The band behind a brace's cuff is made of two flat halves, which slide on each other to change the cuff's width. A small guide piece has to stand on one half and run in a slot of the other.
- Both halves are 3 mm thick, with a 0.25 mm gap between them.
- The slot is 6.7 mm wide and 37.2 mm long overall. The slide must end 15.5 mm each side of the middle.
- The half without the slot has an M3 tapped hole at the middle setting.
- The piece must also keep the halves from parting.
- On two of the three cuffs, the shell lies 7 mm from the tapped half's face and may press on the piece, so nothing sharp or proud.
- About 100 N at the end stops.
- It slides dry, by hand, and gets sweat and disinfectant. 360 a year.

Acetal slides dry on aluminium and doesn't mind sweat or alcohol disinfectant. Chlorine bleach attacks it, so the brace mustn't be cleaned with that. The piece is round, so it is turned from bar in one holding.

The neck is 6.2 mm across. In the 37.2 mm slot that leaves 31 mm of travel, or 15.5 mm each way, and 0.5 mm of play across the slot. At the stops, 100 N on 6.2 x 3 mm is about 5 MPa.

The neck is 3.4 mm long: the gap, the slotted half's thickness and 0.15 mm to spare, so tightening the screw can't clamp the slide. An 11 mm head, 1.8 mm thick, covers the slot by about 2 mm a side and keeps the halves together.

The whole piece is 5.2 mm high, inside the 7 mm. A countersink takes an M3 flat-head screw and sinks it 0.2 mm, so the shell meets only plastic. Left square, the head's outer rim would be a sharp edge where the shell may press, so it is rounded by 0.5 mm.

The model, in FreeCAD:

```python
"""Width stud. Guides the half bands on each other, and stops them at the narrowest and the widest setting."""

import FreeCAD as App
import Part
from FreeCAD import Vector

PLAY = 0.25  # each side of a sliding bar or band
BAND_T = 3
STUD_D = 6.2
STUD_HEAD = (11, 1.8)
STUD_ROUND = 0.5  # the shell may press on the head's rim
STUD_BORE = 3.2
STUD_NECK, STUD_SINK = PLAY + BAND_T + 0.15, 0.2
SUNK = {3: (6.72, 2), 4: (8.96, 2.5)}  # ISO 10642: head, socket

d, high = STUD_HEAD
top = STUD_NECK + high
stud = Part.makeCylinder(STUD_D / 2, STUD_NECK)
stud = stud.fuse(Part.makeCylinder(d / 2, high, Vector(0, 0, STUD_NECK))).removeSplitter()
rim = [e for e in stud.Edges if e.CenterOfMass.z > top - 0.01]
stud = stud.makeFillet(STUD_ROUND, rim)

# 90 degree countersink: as deep as its radius
sink = SUNK[3][0] / 2 + STUD_SINK
stud = stud.cut(Part.makeCylinder(STUD_BORE / 2, top))
stud = stud.cut(Part.makeCone(0, sink, sink, Vector(0, 0, top - sink)))

result = stud
Part.show(result)
```
